A tracked rescue robot has an opening in the outer side plate of each middle track, through which grit is cleared in the field. Design the cover for it. From the plate's centre, with x along the robot and y up, the opening runs from x = -20 to 24 mm and from y = -28.5 to 14.5 mm. M2.5 fixing points lie at (-15, 19.5), (15, 19.5) and (22, -35). Other screw heads limit the cover to x > -27.5, y < 32 and y > -44.5 mm. Rubble scrapes along it, and the left and right sides of the robot are mirror images. 24 are needed a year.

The cover has to keep grit out, slide past rubble and come off quickly. A flat plate does that once all four corners are held. I cut it by laser from 1 mm 6061-T6 and anodise it, so it stands little proud of the side.

It measures 54 x 64 mm and is centred on the opening. That gives a lap of 5 mm at the ends and 10.5 mm above and below, where the four screws need room. The two lowest screws still have 2.5 mm of metal between their holes and the edge. With the three given fixing points alone, the corner at (-25, -39) is 47 mm from the nearest screw, and about 10 N under it lifts it by some 0.7 mm, which lets grit in and gives rubble an edge to catch. A fourth screw at (-19, -35), 7 mm from that corner, holds it down, at the price of one more to undo. I ask the side plate's designer for an M2.5 thread there, right through the plate, so that it serves on either side of the robot.

The holes are plain 2.9 mm clearance holes without countersinks. Both faces are therefore alike, and the same piece turned over fits the mirrored side. Corners are rounded to 2 mm so that they catch less on rubble and on gloves.

The model, in CadQuery:

```python
"""Side hatch."""

import cadquery as cq

CLEAR = {2: 2.4, 2.5: 2.9, 3: 3.4, 4: 4.5}
TOP_SHOE_SCREWS = [(-18.5, 34.5), (18.5, 34.5), (-15, 19.5), (15, 19.5)]
LOW_SHOE_SCREWS = [(-10, -47), (10, -47), (22, -35)]
HATCH, HATCH_AT, HATCH_T, HATCH_R = (54, 64), (2, -7), 1, 2  # on the outer side plates of the middle tracks
HATCH_SCREWS = TOP_SHOE_SCREWS[2:] + LOW_SHOE_SCREWS[2:] + [(-19, -35)]  # the last goes into a thread in the side plate


def make_hatch():
    return (
        cq.Workplane("XY")
        .moveTo(*HATCH_AT)
        .rect(*HATCH)
        .extrude(HATCH_T)
        .edges("|Z")
        .fillet(HATCH_R)
        .pushPoints(HATCH_SCREWS)
        .circle(CLEAR[2.5] / 2)
        .cutBlind(HATCH_T)
    )


result = make_hatch()
```
